In a vacuum drying oven for an indoor bench, this floor of the casing carries a heated chamber on four rubber feet with M8 studs, and bears at most 103 kg. In mm from its rear face, centreline and underside, it meets the feet at 36.5 and 348.5, ±210; the chamber's legs, with M6 threads at 119 and 319, ±167, which slide 3 lengthwise during fitting; two wire rails with M4 threads at 31, ±85; the side panels, with inner faces at ±239, rear flanges that reach in to ±220, and flanges underneath, holed for M4 at 72.5, 192.5 and 312.5, ±218; a hatch below, holed for M4 at 96, 226 and 356, ±186; the rear panel, holed for M4 at ±80, 14.5 up; the front panel's back at 382.5; and behind it a hinge bar from +212.5 to +237.5. A floor mat of 284 x 300, centred at 226, must come out downward; 400 are needed a year.

The base has to pass up to 103 kg to the feet, and still open wide enough for the floor mat. It is laser-cut from DC01 and folded, which needs no tools of its own at 400 a year, and powder coated after welding.

The chamber's load enters 167 mm from the centreline and leaves at 210, so it bends the sheet in between; I make that 2.5 mm thick. The opening is 287 x 303 mm, 1.5 mm clear of the mat all round. Only 13 mm of floor remains in front of it, so a flange 24 mm high stiffens that edge and gives the front panel a face for spot welds. It stops 2.5 mm short of the hinge bar. A second flange takes the rear panel.

Slots for the M6 screws give the legs their 3 mm of travel. Nuts pressed into the sheet take the hatch's, side panels' and rear panel's screws, because nobody can hold a loose nut inside a closed oven.

The model, in OpenSCAD:

```openscad
// Base. The origin lies on its underside and centreline, at the middle of its length: 191.25 in front of its rear face.
// An x "in the product" counts from 1 behind that face.

$fn = 96;

WIDTH = 480;
SKIN = 1;  // sheet gauges; each is bent at an inside radius of its thickness
SHEET = 1.5;
BASE_T = 2.5;
REAR = SKIN;  // x of the side panels' edges
FRONT = 386;
CASE_X = (REAR + FRONT) / 2;
REAR_LIP = 20;
BASE_LIP = 24;
INNER_W = 475;  // base and front panel
LIP_SPAN = WIDTH - 2 * REAR_LIP - 4;  // cross flanges lie between those of the sides
WALL_FACE = FRONT - SKIN;  // of the front panel
WALL_X = WALL_FACE - SHEET;  // its back
SOLE_SCREW_PITCH = 120;
HATCH_PLAY = 1.5;
HATCH_SCREWS = [130, 186];
FOOT_PITCH = 312;
FOOT_Y = 210;
DECK_SCREW_Y = 218;
LIP_SCREW_Z = 12;  // in the rear lip
BASE_SCREW_Y = 80;
CHAMBER_D = 307;
CHAMBER_T = 3;
RIM_X = 395;  // the face of the chamber's flange
BACK_X = RIM_X - CHAMBER_D;
LEG_LIP = 30;
LEG_Y = 152;
LEG_X = 220;
LEG_PITCH = 200;
LEG_SHIFT = 3;
MAT_L = 284;
MAT_X = BACK_X - CHAMBER_T + MAT_L / 2;  // the long mats butt against the back mat, and end short of the hinge bar
FLOOR_MAT_W = 2 * (LEG_Y - SHEET) - 1;
HINGE_Y = 225;
BAR_W = 25;
WIRE_RAIL_X = 21;
WIRE_RAIL_Y = 85;
WIRE_RAIL_FOOT = 22;
CLEAR_M4 = 4.5;  // clearance holes
CLEAR_M6 = 6.6;
CLEAR_M8 = 9;
CLINCH_M4 = 5.4;  // hole for a clinch nut

BOTH = [-1, 1];
BASE_X = (REAR + WALL_X) / 2;  // middle of the base in the product
LENGTH = WALL_X - REAR;
eps = 0.1;

// The section of a flange with a square bend, its outer face on x = 0.
module folded(high, t) {
    polygon(concat(
        [[-3 * t, 0]],
        [for (a = [-90 : 3.75 : 0]) [-2 * t + 2 * t * cos(a), 2 * t + 2 * t * sin(a)]],
        [[0, high], [-t, high]],
        [for (a = [0 : -3.75 : -90]) [-2 * t + t * cos(a), 2 * t + t * sin(a)]],
        [[-3 * t, t]]
    ));
}

// A flange folded up along the y axis.
module flange(span, high, t) {
    rotate([90, 0, 0])
        linear_extrude(span, center = true)
            folded(high, t);
}

module slot(pitch, d) {
    hull()
        for (s = BOTH)
            translate([s * pitch / 2, 0])
                circle(d = d);
}

module rounded_rectangle(size, r) {
    offset(r)
        square([size[0] - 2 * r, size[1] - 2 * r], center = true);
}

// The openings in the floor, at their x in the product.
module openings() {
    for (s = BOTH) {
        for (i = BOTH)
            translate([CASE_X + i * FOOT_PITCH / 2, s * FOOT_Y])
                circle(d = CLEAR_M8);

        translate([WIRE_RAIL_X + WIRE_RAIL_FOOT / 2, s * WIRE_RAIL_Y])
            circle(d = CLEAR_M4);

        for (i = [-1, 0, 1]) {
            translate([CASE_X + i * SOLE_SCREW_PITCH, s * DECK_SCREW_Y])
                circle(d = CLINCH_M4);
            translate([MAT_X + i * HATCH_SCREWS[0], s * HATCH_SCREWS[1]])
                circle(d = CLINCH_M4);
        }

        // the chamber is pushed forward until its stays meet the front panel
        for (i = BOTH)
            translate([LEG_X + i * LEG_PITCH / 2, s * (LEG_Y + LEG_LIP / 2)])
                slot(LEG_SHIFT, CLEAR_M6);
    }

    // the floor mat and its heater come out through this opening
    translate([MAT_X, 0])
        rounded_rectangle([MAT_L + 2 * HATCH_PLAY, FLOOR_MAT_W + 2 * HATCH_PLAY], 2 * HATCH_PLAY);
}

module base() {
    // the brake leaves the corners open
    linear_extrude(BASE_T)
        difference() {
            square([LENGTH - 4 * BASE_T, INNER_W], center = true);
            translate([-BASE_X, 0])
                openings();
        }

    translate([LENGTH / 2, 0, 0])
        flange(2 * HINGE_Y - BAR_W - 5, BASE_LIP, BASE_T);

    difference() {
        translate([-LENGTH / 2, 0, 0])
            rotate([0, 0, 180])
                flange(LIP_SPAN, BASE_LIP, BASE_T);
        for (s = BOTH)
            translate([-LENGTH / 2 - eps, s * BASE_SCREW_Y, BASE_T + LIP_SCREW_Z])
                rotate([0, 90, 0])
                    cylinder(d = CLINCH_M4, h = BASE_T + 2 * eps);
    }
}

base();
```
